Job: a platform on the side of a robot's turning column. It carries a bracket with three air regulators and a post for a 64 mm hose. Positions are forward (F) and sideways (S) from the robot's vertical axis.

- Column: three level pads, 37 mm wide, with M8 threads at S 378 and F −130, −50 and 20. Inside them a round deck, 350 mm in radius about the robot's axis, rises 25 mm above the pads.
- Regulator bracket: two M8 screws at S 430, F −295 and −60.
- Hose post: 30 mm across, one M10 screw at S 445, F 62.
- The platform must lie under everything out to S 570, from F −400 to F 30, to catch drips and dropped fittings.
- A fitter may press with 300 N on the middle of the rear edge.
- Oil mist; it swings with the robot.
- Make 1,000 a year.

The pads sit in one short row near the front, so the platform overhangs rearward by 271 mm from the last pad. That overhang decides the section. A 300 N push there gives 81 N m. Across a flat sheet 227 mm wide and 6 mm thick, the mean stress is 60 MPa, safe for mild steel, but the edge would dip about 2 mm. Turning up the outer edge by 30 mm makes the tray roughly ten times stiffer lengthwise. The lip also keeps fittings from rolling off the outside. The other three edges are open, so drips and fittings can still run or roll off there: as drawn, the tray does not reliably catch them. A steel strip, 20 mm high and 2 mm thick, must be welded on top along each of these edges, flush with the outside; it clears the hose post by 2 mm. Until then, dropped fittings must be picked up before the robot swings.

The sheet spans S 358 to 585, and runs from F −420 to F 105 along the column. Its front edge slants back to F 45 at the outside, still with room for the hose post.

Screw holes are 9 mm for M8 and 11 mm for M10, which leaves room to line up with cast pads. One laser-cut blank with a single bend needs no tooling, and only the three strips need welding. It is powder-coated against the oil mist.

The model, in CadQuery:

```python
"""Valve tray. x is S, to the right when facing forward; y is F; z = 0 is the face of the pads."""

import math
import cadquery as cq


def grid(xs, ys):
    return [(x, y) for x in xs for y in ys]


TRAY_SHEET = 6
CLEARANCE = {3: 3.4, 4: 4.5, 5: 5.5, 6: 6.6, 8: 9, 10: 11, 12: 13.5, 16: 17.5}
TRAY_SCREWS = grid((-130, -50, 20), (378,))

TRAY_PATH = [(x, z, -420, front) for x, z, front in ((358, 0, 105), (585, 0, 45), (585, 30, 45))]
VALVE_SCREWS = grid((430,), (-295, -60))
TRAY_POST = (445, 62)

(left, _, rear, left_front), (right, _, _, right_front), (_, top, _, _) = TRAY_PATH

# Sheet bent to a radius of 1.5 thicknesses
inner = 1.5 * TRAY_SHEET
outer = inner + TRAY_SHEET
bend = right - outer
c = math.sqrt(0.5)

flat = (
    cq.Workplane("XY")
    .polyline([(left, rear), (bend, rear), (bend, right_front), (left, left_front)])
    .close()
    .extrude(TRAY_SHEET)
    .edges("|Z and <X")
    .fillet(6)
)

flange = (
    cq.Workplane("XZ", origin=(0, right_front, 0))
    .moveTo(bend, 0)
    .threePointArc((bend + outer * c, outer - outer * c), (right, outer))
    .lineTo(right, top)
    .lineTo(right - TRAY_SHEET, top)
    .lineTo(right - TRAY_SHEET, outer)
    .threePointArc((bend + inner * c, outer - inner * c), (bend, TRAY_SHEET))
    .close()
    .extrude(right_front - rear)
    .edges("|X and >Z")
    .fillet(6)
)

holes = (
    cq.Workplane("XY", origin=(0, 0, -1))
    .pushPoints([p[::-1] for p in TRAY_SCREWS] + VALVE_SCREWS)
    .circle(CLEARANCE[8] / 2)
    .extrude(TRAY_SHEET + 2)
)
post_hole = (
    cq.Workplane("XY", origin=(0, 0, -1))
    .pushPoints([TRAY_POST])
    .circle(CLEARANCE[10] / 2)
    .extrude(TRAY_SHEET + 2)
)

result = flat.union(flange).cut(holes).cut(post_hole)
```
